This piece lines a plastic brush holder, guides the carbon brush and brings it its current, about 3.3 A. Two go in each motor, 200,000 a year.

Measured radially from the motor's axis, the commutator's surface is at 12 mm and the holder spans 13.6 to 27. Its passage is 9.0 mm along the shaft and 5.6 mm across, with walls 1.8 mm thick. The brush is 8 x 5 mm and 12 mm long when new. Behind it stands a coil spring 4.4 mm across, which needs 7.5 mm of length with a new brush, and something must back it up there.

A wire is soldered on at the outer end, and so is the brush's copper braid, 0.9 mm thick, which comes through the middle of the spring and carries the current. The guide must not be drawn outwards by the spring's push, and it must not touch the commutator.

The guide must conduct, take solder and let carbon slide, which suits brass C260. At this volume it is blanked from 0.4 mm strip and folded on a multi-slide.

The main fold is a channel 9.0 mm wide outside and 8.2 mm inside, which gives the 8 mm brush 0.2 mm of play. Its open side faces the holder's wall, so brass covers three sides and the depth left for the brush is 5.2 mm.

A new brush and its spring end at 12 + 12 + 7.5 = 31.5 mm. There a tab 6 mm wide folds across the channel, backs the spring and takes the solder joint. Behind a plain tab the braid would end shut in with the spring, out of the soldering iron's reach. So a 1.5 mm hole is pierced in the blank, on the spring's axis, and the braid passes through and is soldered outside with the wire. Its slack stays inside the spring, so that the brush can follow the commutator as it wears.

At the inner end a second tab folds the other way, under the holder's wall. The spring pushes the guide outwards, and this hook holds it. It lies at 12.9 mm, beside the brush, where the commutator's round surface falls away, and is 1.3 mm clear of it.

The model, in CadQuery:

```python
"""Brush guide. A brass channel: its outer tab seats the spring and takes the lead, its inner tab hooks under the holder."""

import cadquery as cq

PLAY = 0.2
BRUSH = (8, 5, 12)
GUIDE_T, GUIDE_R, GUIDE_BEND, GUIDE_LEG, GUIDE_HOOK, GUIDE_TAB_W = 0.4, (12.9, 31.5), 0.4, 2.6, 5, 6
CHANNEL = (BRUSH[0] + PLAY + 2 * GUIDE_T, BRUSH[1] + PLAY + GUIDE_T)
BRAID_HOLE = 1.5  # the brush's braid, 0.9 thick, comes out through the outer tab

x, back, bend = CHANNEL[0] / 2, CHANNEL[1] / 2, GUIDE_BEND + GUIDE_T
x_in, back_in = x - GUIDE_T, back - GUIDE_T
inner, outer = GUIDE_R

channel = (
    cq.Workplane("XY", origin=(0, 0, inner + bend))
    .moveTo(-x, -GUIDE_LEG)
    .lineTo(-x, back - bend)
    .tangentArcPoint((bend, bend))
    .lineTo(x - bend, back)
    .tangentArcPoint((bend, -bend))
    .lineTo(x, -GUIDE_LEG)
    .lineTo(x_in, -GUIDE_LEG)
    .lineTo(x_in, back_in - GUIDE_BEND)
    .tangentArcPoint((-GUIDE_BEND, GUIDE_BEND))
    .lineTo(-x_in + GUIDE_BEND, back_in)
    .tangentArcPoint((-GUIDE_BEND, -GUIDE_BEND))
    .lineTo(-x_in, -GUIDE_LEG)
    .close()
    .extrude(outer - inner - bend - GUIDE_BEND)
)

tabs = (
    cq.Workplane("YZ")
    .moveTo(GUIDE_HOOK, inner)
    .lineTo(back_in + bend, inner)
    .tangentArcPoint((-bend, bend))
    .lineTo(back_in, outer - GUIDE_BEND)
    .tangentArcPoint((-GUIDE_BEND, GUIDE_BEND))
    .lineTo(-GUIDE_LEG, outer)
    .lineTo(-GUIDE_LEG, outer + GUIDE_T)
    .lineTo(back - bend, outer + GUIDE_T)
    .tangentArcPoint((bend, -bend))
    .lineTo(back, inner + GUIDE_T + GUIDE_BEND)
    .tangentArcPoint((GUIDE_BEND, -GUIDE_BEND))
    .lineTo(GUIDE_HOOK, inner + GUIDE_T)
    .close()
    .extrude(GUIDE_TAB_W / 2, both=True)
)

# on the spring's axis, midway between the channel's back and the holder's wall
braid_hole = (
    cq.Workplane("XY", origin=(0, -GUIDE_T / 2, outer - GUIDE_T))
    .circle(BRAID_HOLE / 2)
    .extrude(3 * GUIDE_T)
)

result = channel.union(tabs).cut(braid_hole)
```
